- Keeps dusty duct air, at up to 490 Pa, from leaking round a heat sink into a drive's electronics.
- Datum: middle of the window in the upright steel wall on which the sink is mounted.
- Window: 360 wide, 304 high. The sink's fins, 358 x 300, go through it.
- Sink base: flat aluminium, 378 x 340.
- Eight M6 screws at x ±55 and ±165, y ±161. Each passes a steel ring, 12 across and 2 thick, that sets the distance between base and wall.
- Gasket and rings must stay on the wall by themselves until the sink is put on.
- Temperature: up to 103 °C at the sink (40 °C air plus 63 K).
- 2,000 drives a year, one in each.

The rings hold the sink 2 mm off the wall, and this gap must be shut all round. A 3 mm closed-cell EPDM foam is squeezed there by a third, enough to follow both faces without the screws crushing it. The foam stands 120 °C, against 103 °C at the sink.

The frame has the sink's outline, 378 x 340 mm, and the window's opening, 360 x 304 mm, so no foam hangs in the air stream. That makes it 9 mm wide at the sides and 18 mm above and below, where the screws are.

The eight holes are 11.5 mm across, half a millimetre less than the rings. The foam grips them, and an adhesive face holds the gasket to the upright wall during assembly. Round each ring at least 3 mm of foam is left.

It is cut in one piece with a steel-rule die, a cheap tool that suits 2,000 a year. Cut from strips, the frame would have a joint at each corner that could leak.

CAD program (build123d, mm):

```python
"""Sink gasket."""

import math
from build123d import *

def grid(us, vs):
    return [(u, v) for v in vs for u in us]


def row(count, pitch, middle=0):
    return [middle + (k - (count - 1) / 2) * pitch for k in range(count)]


GASKET_T = 3
SINK_STOP_D = 12
SINK_W = 378
SINK_L = 340
SINK_Z = 748
FIN_L = 300
SINK_WINDOW = (360, FIN_L + 4)
SINK_SCREWS = grid(row(4, 110), row(2, 322, SINK_Z))


def plane(axis, at):
    """The plane square to an axis. Sketches on it read (y, z), (x, z) or (x, y)."""
    return {"X": Plane.YZ.offset(at), "Y": Plane.XZ.offset(-at), "Z": Plane.XY.offset(at)}[axis]


def pad(axis, start, end, sketch, mode=Mode.ADD, taper=0):
    """Extrudes a sketch from one coordinate to another."""
    way = Vector(*(axis == name for name in "XYZ")) * math.copysign(1, end - start)
    extrude(plane(axis, start) * sketch, amount=abs(end - start), dir=way, taper=taper, mode=mode)


def cut(axis, start, end, sketch, taper=0):
    pad(axis, start, end, sketch, Mode.SUBTRACT, taper)


def drill(axis, start, end, d, points):
    cut(axis, start, end, discs(d, points))


def discs(d, points=((0, 0),)):
    with BuildSketch() as sketch:
        with Locations(*points):
            Circle(d / 2)
    return sketch.sketch


def rects(w, h, points=((0, 0),), r=0):
    with BuildSketch() as sketch:
        with Locations(*points):
            RectangleRounded(w, h, r) if r else Rectangle(w, h)
    return sketch.sketch


def on_sink(points):
    return [(x, z - SINK_Z) for x, z in points]


with BuildPart() as part:
    pad("Z", 0, GASKET_T, rects(SINK_W, SINK_L, r=2))
    cut("Z", 0, GASKET_T, rects(*SINK_WINDOW, r=2))
    drill("Z", 0, GASKET_T, SINK_STOP_D - 0.5, on_sink(SINK_SCREWS))  # it grips the stops

result = part.part
```
